This part joins a wheelchair's caster wheel to its swivel stem. Ten are needed a year.

Datum: the stem's axis, at the top face of this part.

- Stem: 42CrMo4 steel, with a 20 mm spigot that enters from above and a 34 mm collar that rests on the top face. The joint is permanent.
- Wheel: 230 mm in diameter and 76 wide, on an M8 axle bolt. Its axle lies 50 mm behind the datum and 147 below. Spacers beside its bearings are cut to suit.
- The frame's bearing housing ends 4 mm above the top face.
- The caster turns full circle. Nothing may reach beyond the tyre's own sweep, 165 mm from the stem's axis.
- Load: 1,400 N up through the axle, in any swivel position, with knocks from 15 mm thresholds.
- Indoor floors, dry.

Ten forks a year suit one laser-cut blank, bent into a yoke, rather than a forging or a casting. It is 6 mm S355, which also welds to the stem. The stem's 42CrMo4 hardens and can crack beside the weld, though, so the joint is heated to 250 to 300 °C first, welded with low-hydrogen filler and left to cool slowly.

The crown is the critical place. At the edge of the stem's collar the trail leaves a lever of 33 mm: 1,400 N x 33 mm = 46 N m. The flat between the bends, 53 mm wide, carries that alone at 145 MPa, and the sloping shoulders add depth.

A 15 mm threshold asks more. It meets the wheel 30 degrees ahead of its lowest point, so 1,400 N up brings 800 N to the rear, 144 mm below the middle of the crown's plate: another 115 N m. The flat alone would then carry 161 N m at about 505 MPa, over the 355 of S355, so it needs the shoulders. They take the load as twist. About the stem's axis it is 185 N m, half to each side, over the crown's 70 mm from front to rear: 3 x 92 N m / (70 mm x 36 mm²) = 110 MPa of shear, where S355 yields at 205. The collar's edge sees more than that, so one fork must be loaded this way before the rest are made.

The shoulders slope at 45 degrees, from the narrow crown out to legs 108 mm apart over their outer faces. That leaves 96 mm inside, or 10 mm on each side of the tyre. The tyre's top runs 26 mm under the crown. Bends have a 12 mm inside radius, twice the thickness.

The legs sweep back to 8.5 mm axle holes. A 20.3 mm hole locates the stem's spigot for welding. A short skirt, 54 mm wide, turns down in front.

The part in build123d (millimetres):

```python
"""Fork. Its origin is where the stem leaves the crown; the wheel trails toward +y."""

import math
from build123d import *

X = Vector(1, 0, 0)
Z = Vector(0, 0, 1)
CUT = Mode.SUBTRACT
CASTER_R = 115
TRAIL = 50
FORK_T, FORK_HALF, CROWN_HALF, CROWN_Z, FORK_BEND_R, AXLE_HOLE = 6, 54, 34, 262, 12, 8.5
STEM_SPIGOT = 20


def outline(points):
    """A polygon; a third number rounds that corner."""
    with BuildSketch() as sketch:
        with BuildLine():
            Polyline(*[p[:2] for p in points], close=True)
        make_face()
        for p in points:
            if len(p) > 2 and p[2]:
                fillet(sketch.vertices().sort_by_distance((*p[:2], 0))[0], p[2])
    return sketch.sketch


def slab(plane, points, start, end, mode=Mode.ADD):
    extrude(plane.offset(start) * outline(points), end - start, dir=plane.z_dir, mode=mode)


def holes(d, spots, way, length, point=False):
    """Holes from each spot along way; a blind one ends in the drill's 140 degree point."""
    tools = [Solid.make_cylinder(d / 2, length, Plane(p, z_dir=way)) for p in spots]
    if point:
        tools += [Solid.make_cone(d / 2, 0, d / 2 * math.tan(math.radians(20)), Plane(Vector(p) + way * length, z_dir=way)) for p in spots]
    add(tools, mode=CUT)


def across(d, spots, way, width):
    """Holes through a width that lies about each spot."""
    holes(d, [Vector(p) - way * (width / 2) for p in spots], way, width)


def folded(line, t, r):
    """The section of a bent sheet: line is one face, the sheet lies to its left, r is the inside radius."""
    ways = [(Vector(b) - Vector(a)).normalized() for a, b in zip(line, line[1:])]
    near, far = [], []
    for k, p in enumerate(line):
        a, b = ways[max(k - 1, 0)], ways[min(k, len(ways) - 1)]
        q = Vector(p) + (Z.cross(a) + Z.cross(b)) * (t / (1 + a.dot(b)))
        turn = a.cross(b).Z
        radii = (0, 0) if abs(turn) < 1e-6 else (r + t, r) if turn > 0 else (r, r + t)
        near.append((*p, radii[0]))
        far.append((q.X, q.Y, radii[1]))
    return near + far[::-1]


FORK_DROP = CROWN_Z - CASTER_R

with BuildPart() as part:
    shoulder, foot = FORK_HALF - CROWN_HALF, -FORK_DROP - 16
    line = [(-FORK_HALF, foot), (-FORK_HALF, -shoulder), (-CROWN_HALF, 0), (CROWN_HALF, 0), (FORK_HALF, -shoulder), (FORK_HALF, foot)]
    slab(Plane.XZ, folded(line[::-1], FORK_T, FORK_BEND_R), -70, 30)
    slab(Plane.YZ, [(-30, 1), (-30, -48, 20), (TRAIL - 11, foot, 12), (TRAIL + 19, foot, 15), (TRAIL + 15, -100, 80), (40, -48, 20), (40, 1)], -60, 60, Mode.INTERSECT)
    slab(Plane.YZ, folded([(-20, 0), (-49, 0), (-49, -32)], FORK_T, FORK_BEND_R), -27, 27)  # skirt
    holes(STEM_SPIGOT + 0.3, [(0, 0, 0)], -Z, FORK_T)
    across(AXLE_HOLE, [(0, TRAIL, -FORK_DROP)], X, 2 * FORK_HALF)

result = part.part
```
